This link carries a robot arm's shoulder drive on its base drive. Datum: where the base axis (z, up) crosses the shoulder axis (y).

- Base drive, from below: Ø110 spigot from z = −200.5 to −186. Eleven radial M4 at z = −192.5, 28° apart, their gap centred on +y. Its Ø99 hub reaches z = −150, a cable post −105.
- Shoulder drive, from −y: Ø110 spigot from y = −14.5 to 0. Eleven M4 at y = −6.5, gap centred on −z. Its Ø95 neck reaches y = 11.5, its Ø90 rear 72, its cable ties 92.
- Both spigots need an end stop. Cover rings close over Ø118 round them: the shoulder drive's grips this link, the base drive's stands still and clears it by 0.4 mm.
- 3 mm gauge pins enter on the screw lines, at +y and 14° above +x.

Either drive peaks at 200 N m. A cable with slack runs inside. Indoor use beside people; 1,000 a year.

Two drives at right angles, with a cable between them, ask for a bent hollow shell that is smooth outside. Its inside widens behind both mouths, so no solid core could be drawn out. That points to investment casting in A356, with only the mouths machined.

The wall is 4 mm. At the waist, about 115 × 53 mm square to the bend, it encloses some 4,200 mm², so 200 N m gives 200,000/(2 × 4,200 × 4) = 6.0 MPa. Stiffness and sound pouring set the wall, not strength.

Each mouth is a collar with a Ø110 seat and the Ø118 outside that the rings need. That leaves 4 mm, enough to sink the M4 heads flush. Behind the seat a lip of Ø106 stops the spigot and still clears the Ø99 hub by 3.5 mm all round. A taper backs the lip, so it runs into the wall without a sharp step.

One 3 mm hole in each collar takes the gauge.

CAD program (FreeCAD, mm):

```python
"""Shoulder."""

import math
import FreeCAD as App
import Part
from FreeCAD import Vector

SHOULDER_HEIGHT = 364
SHOULDER_ROWS = (  # y, z, y, z, half width
    (-61, -186, 61, -186, 61), (-61, -168, 61, -174, 61), (-61, -135, 60, -150, 61), (-64, -98, 61, -124, 61), (-30, -90, 81, -97, 59),
    (22, -86, 108, -57, 56), (38, -68, 121, 4, 57), (28, -61, 96, 60, 61), (13, -61, 34, 61, 61), (0, -61, 0, 61, 61))
THICK_WALL = 4
BASE_SPLIT, SHOULDER_SPLIT = 160, -18
GAP, SCREW_LINE, SEAT_END = 3.5, 11.5, 18
COLLAR_WALL, LIP, LIP_LENGTH, LIP_TAPER = 4, 2, 2.5, 6
LEAD_IN = 0.5
SCREW_SINK = 0.1
INDEX_HOLE, INDEX_ANGLES = 3, (0, -104)
CLEAR = 4.5
COUNTERSINK = 2.24  # ISO 10642, times the thread

SEAT = 110  # diameter in the link's mouth
COLLAR_SCREW = 4
COLLAR_ANGLES = range(40, 321, 28)  # they leave a wide gap round 0, which clocks the module

X, Y, Z = Vector(1, 0, 0), Vector(0, 1, 0), Vector(0, 0, 1)

# Place of each mouth, with z pointing into the link
MOUTHS = (
    App.Placement(Vector(0, 0, BASE_SPLIT - SHOULDER_HEIGHT), App.Rotation(Z, 90)),
    App.Placement(Vector(0, SHOULDER_SPLIT, 0), App.Rotation(-Z, -X, Y, "ZXY")),
)


def revolved(corners):
    """The solid that corners (diameter, z) give round the z axis."""
    points = [Vector(d / 2, 0, z) for d, z in corners]
    return Part.Face(Part.makePolygon(points + points[:1])).revolve(Vector(), Z, 360)


def radial(angle, radius, z):
    """A place on a cylinder, with z pointing outward."""
    return App.Placement(Vector(), App.Rotation(Z, angle)) * App.Placement(Vector(radius, 0, z), App.Rotation(Y, 90))


def sunk_hole(thread, depth):
    """A countersunk clearance hole whose head lies at z = 0, as a tool to subtract."""
    head = COUNTERSINK * thread
    return revolved([(0, 0.5), (head + 1, 0.5), (CLEAR, (CLEAR - head) / 2), (CLEAR, -depth), (0, -depth)])


# The rows as throat point, back point and half-width vector
SPANS = [(Vector(0, a, b), Vector(0, c, d), Vector(w, 0, 0)) for a, b, c, d, w in SHOULDER_ROWS]


def oval(u):
    """The section at u, on the cubic B-spline that the rows steer."""
    last = len(SPANS) - 3
    knots, k = [0, 0, 0, *range(last + 1), last, last, last], min(max(int(u), 0), last - 1)
    near = SPANS[k:k + 4]
    for level in (1, 2, 3):
        for j in range(3, level - 1, -1):
            t = (u - knots[k + j]) / (knots[k + j + 4 - level] - knots[k + j])
            near[j] = [a * (1 - t) + b * t for a, b in zip(near[j - 1], near[j])]
    throat, back, side = near[3]
    return (throat + back) * 0.5, (throat - back) * 0.5, side


def skin_point(u, angle, depth=0):
    """A point that lies depth under the skin; angle 0 is on the throat side."""
    c, s = math.cos(math.radians(angle)), math.sin(math.radians(angle))
    middle, a, b = oval(u)
    here = middle + a * c + b * s
    if not depth:
        return here
    before, after = (m + p * c + q * s for m, p, q in (oval(u - 1e-4), oval(u + 1e-4)))
    hand = math.copysign(1, a.cross(b).dot(oval(u + 1e-4)[0] - middle))
    along = (after - before).normalize()
    return here + along.cross(b * c - a * s).normalize() * (depth * hand)


def spline(points, first, last):
    """A cubic spline through points at the parameters 0, 1, 2..., with given end derivatives."""
    n = len(points) - 1
    shares, slopes = [0], [first]
    for i in range(1, n):
        shares.append(1 / (4 - shares[-1]))
        slopes.append(((points[i + 1] - points[i - 1]) * 3 - slopes[-1]) * shares[-1])
    slopes.append(last)
    for i in range(n - 1, 0, -1):
        slopes[i] = slopes[i] - slopes[i + 1] * shares[i]
    poles = [points[0], points[0] + first * (1 / 3)]
    for i in range(1, n):
        poles.append(points[i] * 2 - points[i + 1] + (slopes[i] * 2 + slopes[i + 1]) * (1 / 3))
    poles += [points[n] - last * (1 / 3), points[n]]
    curve = Part.BSplineCurve()
    curve.buildFromPolesMultsKnots(poles, [4] + [1] * (n - 1) + [4], [float(i) for i in range(n + 1)], False, 3)
    return curve.toShape()


def skin_section(u, depth, flat):
    """The outline at u in four arcs; a flat one slides along the skin into the plane of its oval."""
    middle, a, b = oval(u)
    normal = a.cross(b)

    def point(angle):
        spot = skin_point(u, angle, depth)
        if not flat:
            return spot
        way = skin_point(u + 0.01, angle) - skin_point(u - 0.01, angle)
        return spot - way * ((spot - middle).dot(normal) / way.dot(normal))

    def arc(start, count):
        step = 90 / count
        ways = [(point(end + step / 200) - point(end - step / 200)) * 100 for end in (start, start + 90)]
        return spline([point(start + step * i) for i in range(count + 1)], *ways)

    return Part.Wire([arc(-45, 8), arc(45, 5), arc(135, 4), arc(225, 5)])


def body(depth=0):
    """The solid that lies depth under the link's skin, lofted through its sections."""
    last = len(SPANS) - 3
    steps = 6 * last
    sections = [skin_section(last * k / steps, depth, k in (0, steps)) for k in range(steps + 1)]
    return Part.makeLoft(sections, True, False, False, 8)


def collar():
    """The machined seat in a link's mouth, with the lip that the module stops on."""
    outer, lip = SEAT + 2 * COLLAR_WALL, SEAT - 2 * LIP
    return revolved([(SEAT, GAP + LEAD_IN), (SEAT + 2 * LEAD_IN, GAP), (outer, GAP), (outer, SEAT_END + LIP_LENGTH + LIP_TAPER),
                     (lip, SEAT_END + LIP_LENGTH), (lip, SEAT_END), (SEAT, SEAT_END)])


def collar_holes():
    radius = SEAT / 2 + COLLAR_WALL
    screw = sunk_hole(COLLAR_SCREW, 8)
    index = Part.makeCylinder(INDEX_HOLE / 2, 9, Vector(0, 0, -8))
    holes = []
    for mouth, index_angle in zip(MOUTHS, INDEX_ANGLES):
        for angle in COLLAR_ANGLES:
            holes.append(screw.transformed((mouth * radial(angle, radius - SCREW_SINK, SCREW_LINE)).toMatrix()))
        holes.append(index.transformed((mouth * radial(index_angle, radius, SCREW_LINE)).toMatrix()))
    return holes


part = body().cut(body(THICK_WALL))
for mouth in MOUTHS:
    part = part.fuse(collar().transformed(mouth.toMatrix()))
part = part.removeSplitter()

result = part.cut(collar_holes())
Part.show(result)
```
